Two ball-shaped casters carry a robot mower's nose. Each ball is made of two halves that meet on its middle plane; design the half. With four to a mower we need 80,000 a year.

Datum: the ball's centre, with its axle across. The axle runs 42 mm above the lawn. Each half holds one 8 x 22 x 7 mm bearing, 7 to 14 mm from the middle plane, and a 12 mm spacer tube passes between the two bearings. The bent rod that carries the ball enters from one side and leaves 34 mm of room beside the middle plane. Above, it passes 45 mm from the centre. On the other side a rubber cap, 23.6 mm across, plugs the opening.

The worst load is 42 N on one ball, plus knocks from kerbs. Wet grass and grit surround it.

The axle's height sets a 42 mm radius, which passes 3 mm under the rod. I cut the ball flat at 28 mm from the middle, 6 mm clear of the rod's leg.

One tool should make both halves. So the joint face is a plain ring, a half turned over fits its twin, and the two are welded together by hot plate. Polypropylene welds well, takes knocks and doesn't soak up water.

The 3 mm rim stands 0.8 mm past the middle plane, as stock for the weld to melt. A rim that lay flat on the middle plane would have none, so a sound weld would leave the ball 1.6 mm too narrow and its bearing shoulders as much too close. The two rims give up 4.8 mm2 of melt in section. Half of it comes out on the outside, as a bead about 1.2 mm high, which would leave 1.8 mm under the rod. But the ball rolls on this line, and on firm ground the bead would lift the axle to 43.2 mm, so it must be trimmed flush after the weld. The joint face has no pins or holes to locate the twin: at the hot plate 1.4 mm pins would melt and their holes would close. The welding fixture must line up the halves by their bearing seats instead, and it needs stops that close each half to 28 mm. Ultrasonic welding won't do here: the horn would press 28 mm from the joint, too far for polypropylene.

The wall is 3 mm. A 28 mm hub reaches in from the flat side, and six ribs of 1.6 mm tie it to the rim. The bearing's seat is moulded and then bored to 21.92 mm for a press fit, with a shoulder toward the middle that keeps an 18 mm way open for the spacer. Outside the seat the bore opens to 23 mm, which grips the cap.

The part in build123d (millimetres):

```python
"""Caster half. Half a ball, welded to its twin at z = 0. The ball's centre is the origin, and the axle lies along z."""

import math
from build123d import *

WALL = 3
BOSS_D = 7
BOSS_DRAFT = 0.6
GRIP = 0.04
CASTER_R = 42
CASTER_HALF = 28
BALL_BEARING = 7
MELT = 0.8  # stock on the rim, which the hot-plate weld uses up


def tan(degrees):
    return math.tan(math.radians(degrees))


def polar(r, degrees):
    return r * math.cos(math.radians(degrees)), r * math.sin(math.radians(degrees))


def peg(x, y, z0, z1, d0, d1=None):
    """A cylinder or cone that is d0 across at height z0 and d1 at z1."""
    (low, below), (high, above) = sorted([(z0, d0), (z1, d0 if d1 is None else d1)])
    foot = Plane(origin=(x, y, low))
    return Solid.make_cylinder(below / 2, high - low, foot) if below == above else Solid.make_cone(below / 2, above / 2, high - low, foot)


def boss(x, y, root, tip, d=BOSS_D):
    """A drafted boss, or a cored hole, that is d across at its tip."""
    return peg(x, y, root, tip, d + 2 * abs(tip - root) * tan(BOSS_DRAFT), d)


def block(x0, x1, y0, y1, z0, z1):
    return Solid.make_box(abs(x1 - x0), abs(y1 - y0), abs(z1 - z0), Plane(origin=(min(x0, x1), min(y0, y1), min(z0, z1))))


def rect(w, l, r=0, x=0, y=0):
    return [(x + i * w / 2, y + k * l / 2, r) for i, k in ((1, -1), (1, 1), (-1, 1), (-1, -1))]


def outline(corners, z, inset=0.0):
    """A closed outline through corners (x, y, radius), counter-clockwise, moved inward by inset."""
    points, bends = [Vector(c[0], c[1], z) for c in corners], []
    for k, corner in enumerate(corners):
        u, v = (points[k] - points[k - 1]).normalized(), (points[(k + 1) % len(points)] - points[k]).normalized()
        at = points[k] + Vector(-u.Y - v.Y, u.X + v.X) * (inset / (1 + u.dot(v)))
        if len(corner) < 3 or not corner[2]:
            bends.append([at])
            continue
        r, half = max(corner[2] - math.copysign(1, u.cross(v).Z) * inset, 0.4), math.acos(u.dot(v)) / 2
        bends.append([at - u * r * math.tan(half), at + (v - u).normalized() * (r / math.cos(half) - r), at + v * r * math.tan(half)])
    edges = []
    for before, bend in zip(bends[-1:] + bends, bends):
        edges += [Edge.make_line(before[-1], bend[0])] + ([Edge.make_three_point_arc(*bend)] if len(bend) > 1 else [])
    return Wire(edges)


def drafted(corners, z0, z1, draft=1.0, inset=0.0):
    """An outline at z0, drawn to z1 and narrowing on the way by draft."""
    if not draft:
        return Solid.extrude(Face(outline(corners, z0, inset)), (0, 0, z1 - z0))
    return Solid.make_loft([outline(corners, z0, inset), outline(corners, z1, inset + abs(z1 - z0) * tan(draft))], ruled=True)


def rib(a, b, root, tip, t=1.8):
    """A drafted rib from a to b, t thick at its tip."""
    way = Vector(*b) - Vector(*a)
    grown = 2 * abs(tip - root) * tan(BOSS_DRAFT)
    return Pos((Vector(*a) + Vector(*b)) / 2) * Rot(0, 0, math.degrees(math.atan2(way.Y, way.X))) * drafted(rect(way.length + grown, t + grown), root, tip, BOSS_DRAFT)


def turned(profile):
    """A solid of revolution about z from points (radius, z)."""
    return Solid.revolve(Face(Wire.make_polygon([(r, 0, z) for r, z in profile])), 360, Axis.Z)


with BuildPart() as room:
    Sphere(CASTER_R - WALL, rotation=(90, 0, 0))
    add(block(-50, 50, -50, 50, -1, CASTER_HALF - WALL), mode=Mode.INTERSECT)
    add([boss(0, 0, CASTER_HALF, BALL_BEARING - 2.5, 28), *(rib(polar(13, a), polar(CASTER_R, a), CASTER_HALF, 2, 1.6) for a in range(30, 360, 60))], mode=Mode.SUBTRACT)
with BuildPart() as half:
    Sphere(CASTER_R)
    add(block(-50, 50, -50, 50, -MELT, CASTER_HALF), mode=Mode.INTERSECT)
    add(room.part, mode=Mode.SUBTRACT)
    seat = BALL_BEARING + 7
    add(turned([(0, 0), (9, 0), (9, BALL_BEARING), (11 - GRIP, BALL_BEARING), (11 - GRIP, seat), (11.3, seat + 0.5), (11.5, CASTER_HALF), (0, CASTER_HALF)]), mode=Mode.SUBTRACT)  # seat of a 608 bearing

result = half.part
```
